- Floor of a lifter's pump and switchgear cabinet: 44 kg complete, jolted at landing. Indoors, scale dust. 100 a year.
- Datum: middle of the underside; y rearward, z up. Screws are M6 unless stated.
- Rests on two bars, 220 long, at x ±170, held by M8 studs, welded to the floor's underside, at y ±92.
- Tank, screwed from above: 170 square about (−117, 80); drain 40 at (−117, 130).
- Pump: 90 x 136 about (97, 106).
- Valve: (−100, −122), (−100, −88).
- Switchgear plate: x −198, −20, 198; y −43.5.
- Filter, hung below: (58, −170), (102, −170).
- Passages: 25 at (−200, −140); 20 at (−8, −105); M20 gland at (205, −120).
- Panels, faces at y ±210, side lips 24 deep: front x −200, −40, 200 at y −196; rear x 200, 40, −200 at y 196.
- Hood, 471 inside: y ±128, z 17. Braces, M5: y −85, z 17.

Nearly everything in the cabinet stands on this floor, so it is one sheet of 3 mm DC01 with all its holes cut by laser in one setting.

The floor spans 340 mm between bars 220 mm long. If only the strip between them carries the 44 kg, less a 20 mm hole, the stress is 432 N × 340 / 8 / (200 × 3² / 6) = 61 MPa, which leaves a margin for jolts.

Two side lips, 28 mm high, stiffen the edges and take the hood's screws. The nuts' holes at z = 17 sit in the middle of the flat above the bend. 

The lips stop 26 mm short of front and rear, so the panels' 24 mm side lips have room there, just outside the floor's edges; the panels stand on their bottom lips.

Tank, switchgear plate, filter and hood get 8.75 mm holes for pressed-in M6 nuts, so each is screwed down from one side. Pump, valve and panels bring their own threads and need plain 6.6 mm holes.

The model, in CadQuery:

```python
"""Cabinet base."""

import cadquery as cq

M5 = (5, 0.8)
M20_FINE = (20, 1.5)
CLEARANCE = {3: 3.4, 4: 4.5, 5: 5.5, 6: 6.6, 8: 9, 10: 11, 18: 19, 20: 21}
BEAM_H = 120
BEAM_Z = 315
BEAM_TOP = BEAM_Z + BEAM_H / 2
BAR_T = 10
CAB_W = 475
CAB_D = 420
CAB_T = 2
CAB_Z = BEAM_TOP + BAR_T
BASE_T, BASE_LIP, PANEL_LIP = 3, 28, 24
HOOD_SCREW_Y = 128
HOOD_SCREW_Z = 402
PANEL_SCREW_XS, PANEL_SCREW_Y = (-200, -40, 200), 196
BRACE_FOOT_Y = -85
FLOOR_GLAND_AT = (205, -120)
GROMMET_HOLE, CLINCH_HOLE = 20, 8.75
FILTER_X = 80
FILTER_Y = -170
HANGER_SCREW_X, RISER_AT, RISER_HOLE = 22, (-200, -140), 25
TANK_X = -117
TANK_Y = 80
TANK_SCREWS = 170
TANK_DRAIN_Y = 50
TANK_DRAIN_HOLE = 40
VALVE_Y = -105
VALVE_W = 50
VALVE_FEET = [(17, -17), (17, 17)]
SENSE_PORT_X = 84
PUMP_X = 97
PUMP_Y = 106
PUMP_FEET = (90, 136)
BOARD_Y = -28
BOARD_T = 3
BOARD_SCREW_XS = (-198, -20, 198)
BOARD_SCREW_Y = 18.5


def channel(w, h, t, r, plane):
    """Sheet bent to a U: outside sizes, the back on the plane's x axis, inside radius r."""
    return (
        cq.Workplane(plane)
        .moveTo(-w / 2, h)
        .lineTo(-w / 2, r + t)
        .tangentArcPoint((r + t - w / 2, 0), relative=False)
        .lineTo(w / 2 - r - t, 0)
        .tangentArcPoint((w / 2, r + t), relative=False)
        .lineTo(w / 2, h)
        .lineTo(w / 2 - t, h)
        .lineTo(w / 2 - t, r + t)
        .tangentArcPoint((w / 2 - t - r, t), relative=False)
        .lineTo(t + r - w / 2, t)
        .tangentArcPoint((t - w / 2, r + t), relative=False)
        .lineTo(t - w / 2, h)
        .close()
    )


def corners(dx, dy, about=(0, 0)):
    return [(about[0] + i * dx / 2, about[1] + j * dy / 2) for i in (-1, 1) for j in (-1, 1)]


PANEL_SCREWS = [(s * x, -s * PANEL_SCREW_Y) for s in (1, -1) for x in PANEL_SCREW_XS]
TANK_FEET = corners(TANK_SCREWS, TANK_SCREWS, (TANK_X, TANK_Y))
PUMP_MOUNTS = corners(*PUMP_FEET, (PUMP_X, PUMP_Y))
BOARD_SCREWS = [(x, BOARD_Y + BOARD_T - BOARD_SCREW_Y) for x in BOARD_SCREW_XS]
VALVE_SCREWS = [(TANK_X + x, VALVE_Y + y) for x, y in VALVE_FEET]
FILTER_SCREWS = [(FILTER_X + s * HANGER_SCREW_X, FILTER_Y) for s in (-1, 1)]
GROMMET_AT = (TANK_X + VALVE_W / 2 + SENSE_PORT_X, VALVE_Y)

width = CAB_W - 2 * CAB_T
floor = cq.Workplane("XY", origin=(0, 0, BASE_T))
side = cq.Workplane("YZ", origin=(CAB_W / 2, 0, 0))

base = (
    channel(width, BASE_LIP, BASE_T, BASE_T, "XZ")
    .extrude(CAB_D / 2 - PANEL_LIP - 2, both=True)
    .union(cq.Workplane("XY").box(width - 6 * BASE_T, CAB_D, BASE_T, centered=(True, True, False)))
)
base = (
    base.copyWorkplane(floor)
    .pushPoints(PANEL_SCREWS + PUMP_MOUNTS + VALVE_SCREWS).hole(CLEARANCE[6])
    .pushPoints(TANK_FEET + BOARD_SCREWS + FILTER_SCREWS).hole(CLINCH_HOLE)
    .pushPoints([RISER_AT]).hole(RISER_HOLE)
    .pushPoints([GROMMET_AT]).hole(GROMMET_HOLE)
    .pushPoints([FLOOR_GLAND_AT]).hole(M20_FINE[0] + 0.2)
    .pushPoints([(TANK_X, TANK_Y + TANK_DRAIN_Y)]).hole(TANK_DRAIN_HOLE)
)
base = (
    base.copyWorkplane(side)
    .pushPoints([(s * HOOD_SCREW_Y, HOOD_SCREW_Z - CAB_Z) for s in (-1, 1)]).hole(CLINCH_HOLE)
    .pushPoints([(BRACE_FOOT_Y, HOOD_SCREW_Z - CAB_Z)]).hole(M5[0])  # clinch studs
)

result = base
```
